Our pallet wrapper may wrap by itself only while its steering tiller stands upright. A fail-safe inductive switch checks this, and it needs a target on the tiller. It should see the target within about 3 degrees of upright and lose it beyond.

Datum: the tiller's pivot pin. The tiller's lower leg is a steel tube, 60 wide and 30 deep, centred on the pin, and its tail runs on behind. The tail has a cross hole of 10 at 75 behind the pin; the pin's own bush is 16 across. The switch's face is 118 from the pin, on a line 118 degrees up from the forward leg. Its sensing spot is 12 across and its range 4.

The tiller swings 40 degrees forward and 22 back, between two plates 64 apart. The target carries no load, but is shaken and must never shift. 400 a year.

A target that could slip would defeat the safety check, so it is welded to the tube and has no adjustment. It is S235, which the switch sees at full range, laser-cut from 10 mm plate. That is stiff enough to stand 87 above the tube without trembling, and leaves 27 to each side plate.

The foot is 30 long, from 20 to 50 behind the pin. This keeps the weld 12 from the bush's hole and 20 from the tail hole.

The tip ends 115.5 from the pin, which leaves 2.5 to the switch. It spans 3 degrees to each side of the switch's line, so it is 2 × 115.5 × sin 3° = 12 wide, like the sensing spot. A few degrees of tilt carry it away. The tip's corners have a radius of 1.

CAD program (FreeCAD, mm):

```python
"""Tiller flag. The tiller's pin lies along x at y = 355, z = 163, and the forward leg rises 42 degrees from +y."""

import math
import FreeCAD as App
import Part
from FreeCAD import Vector

SENSOR_GAP = 2.5
TILLER_AT = (355, 163)
TILLER_TUBE = (60, 30, 2, 6)
TILLER_RISE = 42
TILLER_SENSOR_AT = (118, 160)
FLAG_T = 10
FLAG_FOOT = (-50, -20)
FLAG_TURN = 3
SIDES = (1, -1)


def polar(r, angle, at=(0, 0)):
    return at[0] + r * math.cos(math.radians(angle)), at[1] + r * math.sin(math.radians(angle))


def on_tiller(along, over):
    """A place so far along the tiller's lower leg from its pin, and so far over its middle."""
    return polar(over, TILLER_RISE + 90, polar(along, TILLER_RISE, TILLER_AT))


r, angle = TILLER_SENSOR_AT
foot = [on_tiller(along, TILLER_TUBE[1] / 2) for along in FLAG_FOOT]
tip = [polar(r - SENSOR_GAP, angle - s * FLAG_TURN, TILLER_AT) for s in SIDES]

points = [Vector(-FLAG_T / 2, y, z) for y, z in foot + tip]
flag = Part.Face(Part.makePolygon(points + points[:1])).extrude(Vector(FLAG_T, 0, 0))

# The two corners at the sensor are rounded
corners = [e for e in flag.Edges if any((e.CenterOfMass - Vector(0, y, z)).Length < 1e-3 for y, z in tip)]
flag = flag.makeFillet(1, corners)

result = flag
Part.show(result)
```
